The thumb of our robot hand has its drive in a metal tub, and this part closes the tub's open side. Datum: the thumb's knuckle pivot; x along it toward the open side, y to the palm, z to the thumb's tip.

The tub ends at x 4.9, with a rounded outline from about y −10.3 to 19.5. Its top slopes from about z −4.5 at the back to −15 at the palm, to clear the thumb's first segment, which turns above it; its foot is at about z −65. The outside should run on smoothly from it. Inside, the drive's bracket reaches x 6.9 and the motor's plug x 6.7. Two 12 mm gears turn at z −45.4 to −47.9, up to x 4.5. Just above them, down to z −45, is the bracket's foot, with its side at x 4.8; just below, from z −49.7 down, is the thumb's root, with its side at x 4.9. A 1.6 mm cable must get past them, from the plug down to the thumb's root, without touching the teeth.

Two M2 × 14 screws come from the far side, with their heads at x −9, at (y 14.5, z −17.4) and (y 2, z −58). Each passes a 4.1 mm recess, 3.1 mm deep, at the seam. The part swings with the thumb and must clear its spindle, whose axis lies in x 0, leans 44° from z toward the palm and crosses y 0 at z −84.9. It sees only handling loads. 200 a year, one per hand.

Nothing heavy rests on the lid, so it is a thin milled shell of 6061, clear anodised.

The outside continues the tub's rounded form and ends in a flat face at x 8.8. The inside is pocketed to x 7.2, just clear of bracket and plug, which leaves 1.6 mm of wall. A field in the middle goes to x 7.8 and 1 mm.

Two bosses, 4 mm across and 3 mm high, enter the recesses at the seam. They place the lid, so it needs no dowels. They also hold the M2 threads, which are blind, so no screw shows on this face. A 14 mm screw gets about 3 mm of thread.

Beside the gears I leave a rib standing, with a curved groove 2.6 mm wide cut in it. The cable lies in that groove. The groove is open toward the gears, but the bracket's foot above them and the root below them keep the cable in, so it can't drift into the teeth. Hollow and outside are milled in the block, then the inside with light cuts in soft jaws, because the thin wall would spring.

The model, in CadQuery:

```python
"""Thumb lid."""

import math
import cadquery as cq

FAR = 120  # a cut that runs right through
LEAD_IN = 0.3
GEAR_WIDE = 2.5
FOOT_END = -45
GEAR_TOP = -45.4
THUMB_AT = (0, -59, 70.5)
THUMB_TILT = 44
ROOT_BOTTOM = 23.4
BASE_ROWS = [
    (-68, 1.4, 14, (5, 3.4, 3.4, 4)), (-58, -6.2, 16.4, (6, 3.6, 3.2, 4)), (-47, -10.7, 17.4, (6, 3.6, 2.8, 4.2)), (-34, -10.7, 19.5, (3.9, 3.2, 2.6, 4)),
    (-21, -10.6, 19.2, (3, 3.2, 3.1, 4)), (-11, -10.7, 18.8, (2.6, 3.4, 4.4, 4)), (-1, -10.7, 17.5, (2.6, 3.4, 4.4, 4)),
]
BASE_LEFT = -10.4
BASE_RIGHT = 9.8
LID_FACE = 8.8
BASE_SEAM = 4.9
LID_ROOM = 7.2
LID_END = 10.5
BASE_END_CORNER = 5
BASE_TOP, BASE_RIM = [(-14, -3.2), (-6, -5.6), (1, -8), (9, -11.7), (22, -15.4)], 1
BASE_FACET = -10.3  # the flat along its back
BASE_HOLLOW = ((7.6, 23.6, -18), (3.3, 20.6, -36), (2.4, 20.4, -62), 5)  # the path and radius of the hollow that runs out along the lid's palm edge
LID_POCKET = [(-4.9, 0), (-4.9, -10.4), (-7.7, -10.4), (-7.7, -49), (-5, -54), (11.1, -54), (11.1, 0)]
LID_PANEL = (7.8, (-6, 10), (-43.5, -15.5))  # floor, y and z of the field in which the lid is thinnest
LID_CLIP = (0, 7.5)  # a grooved rib that keeps the lead off the gears
LID_BOSS = (4, 3)
LID_TAPPED = 4.4
BASE_TIE = (14.5, -17.4)  # the screw that closes the base at its top
ROOT_SCREWS = [(8.5, -53), (-1.2, -52.3), (2, -58)]  # two fitted bolts, whose shanks carry the thumb; the last runs on into the lid
M2 = (2, 0.4, 3.8, 1.3)


def section(z, left, right, back, palm, fullness, middle=0):
    """A rounded outline at height z. Fullness, for each quarter from +x round by +y: 2 is an ellipse, 5 nearly square."""
    points = []
    for k in range(32):
        c, s = math.sin(math.tau * k / 32), -math.cos(math.tau * k / 32)
        n = fullness[(k // 8 - 1) % 4]
        r = (abs(c) ** n + abs(s) ** n) ** (-1 / n)
        points.append(cq.Vector((right if c > 0 else left) * r * c, middle + (palm if s > 0 else back) * r * s, z))
    return cq.Wire.assembleEdges([cq.Edge.makeSpline(points, periodic=True, parameters=list(range(33)))])


def box(x, y, z):
    """A block between two values of x, of y and of z."""
    return cq.Workplane("XY", origin=(x[0], y[0], z[0])).box(x[1] - x[0], y[1] - y[0], z[1] - z[0], centered=False)


IN_ROOT = cq.Location(THUMB_AT, (1, 0, 0), THUMB_TILT)  # the thumb's drive, as the root sees it


def base_body():
    half, middle = (BASE_RIGHT - BASE_LEFT) / 2, (BASE_RIGHT + BASE_LEFT) / 2
    above = (
        cq.Workplane("YZ", origin=(-FAR, 0, 0))
        .spline(BASE_TOP)
        .lineTo(BASE_TOP[-1][0], 9)
        .lineTo(BASE_TOP[0][0], 9)
        .close()
        .extrude(2 * FAR)
    )
    rings = [section(z, half, half, (palm - back) / 2, (palm - back) / 2, fullness, (palm + back) / 2) for z, back, palm, fullness in BASE_ROWS]
    *points, radius = BASE_HOLLOW
    path = cq.Edge.makeThreePointArc(*[cq.Vector(*p) for p in points])
    hollow = (
        cq.Workplane(cq.Plane(origin=path.positionAt(0), normal=path.tangentAt(0)))
        .circle(radius)
        .sweep(cq.Workplane(obj=path))
    )
    return (
        cq.Workplane(obj=cq.Solid.makeLoft(rings))
        .translate((middle, 0, 0))
        .cut(above)
        .faces(">Z").edges().fillet(BASE_RIM)
        .intersect(box((-FAR, LID_FACE), (BASE_FACET, FAR), (-FAR, FAR)))
        .cut(hollow)
    )


def outboard(end):
    """All that lies further from the spindle than end, and above the root's underside."""
    bottom = ROOT_BOTTOM - 0.5
    block = box((-FAR, FAR), (-FAR, -end), (bottom, FAR)).edges("|X and >Y and <Z").fillet(BASE_END_CORNER)
    return cq.Workplane(obj=block.val().moved(IN_ROOT.inverse))


def arc_slot(points, width):
    """A round-ended slot along an arc in (y, z), from x = 0 to the lid's floor."""
    arc = cq.Edge.makeThreePointArc(*[cq.Vector(*p, 0) for p in points])
    centre = arc.arcCenter()

    def beside(t, distance):
        point = arc.positionAt(t)
        return (point + (point - centre).normalized() * distance).toTuple()[:2]

    r = width / 2
    return (
        cq.Workplane("YZ")
        .moveTo(*beside(0, r))
        .threePointArc(beside(0.5, r), beside(1, r))
        .tangentArcPoint(beside(1, -r), relative=False)
        .threePointArc(beside(0.5, -r), beside(0, -r))
        .tangentArcPoint(beside(0, r), relative=False)
        .close()
        .extrude(LID_ROOM)
    )


end = GEAR_TOP - GEAR_WIDE
pocket = cq.Workplane("YZ").polyline(LID_POCKET).close().extrude(LID_ROOM).edges("|X and (<Y or <Z)").fillet(2.1)
floor, panel_y, panel_z = LID_PANEL
panel = box((0, floor), panel_y, panel_z).edges("|X").fillet(2.1)
# the lead's way past the gears to the root
lead_way = arc_slot([(2.5, end + 5.5), (6, end - 4.3), (14, end - 13.8)], 2.6)

lid = (
    base_body()
    .intersect(outboard(LID_END))
    .cut(box((-FAR, BASE_SEAM), (-FAR, FAR), (-FAR, FAR)))
    .cut(pocket)
    .cut(panel)
    .union(box((BASE_SEAM, LID_ROOM), LID_CLIP, (end - 1, FOOT_END + 1)))
    .cut(lead_way)
)

# the bosses' ends face -x; there the local axes are z and y
boss_ends = cq.Workplane(cq.Plane(origin=(BASE_SEAM - LID_BOSS[1], 0, 0), xDir=(0, 0, 1), normal=(-1, 0, 0)))
boss_places = [(z, y) for y, z in (BASE_TIE, ROOT_SCREWS[-1])]
lid = (
    lid.copyWorkplane(boss_ends)
    .pushPoints(boss_places)
    .circle(LID_BOSS[0] / 2)
    .extrude(-LID_BOSS[1])
    .pushPoints(boss_places)
    .cskHole(M2[0], M2[0] + 2 * LEAD_IN, 90, depth=LID_TAPPED)
)

result = lid
```
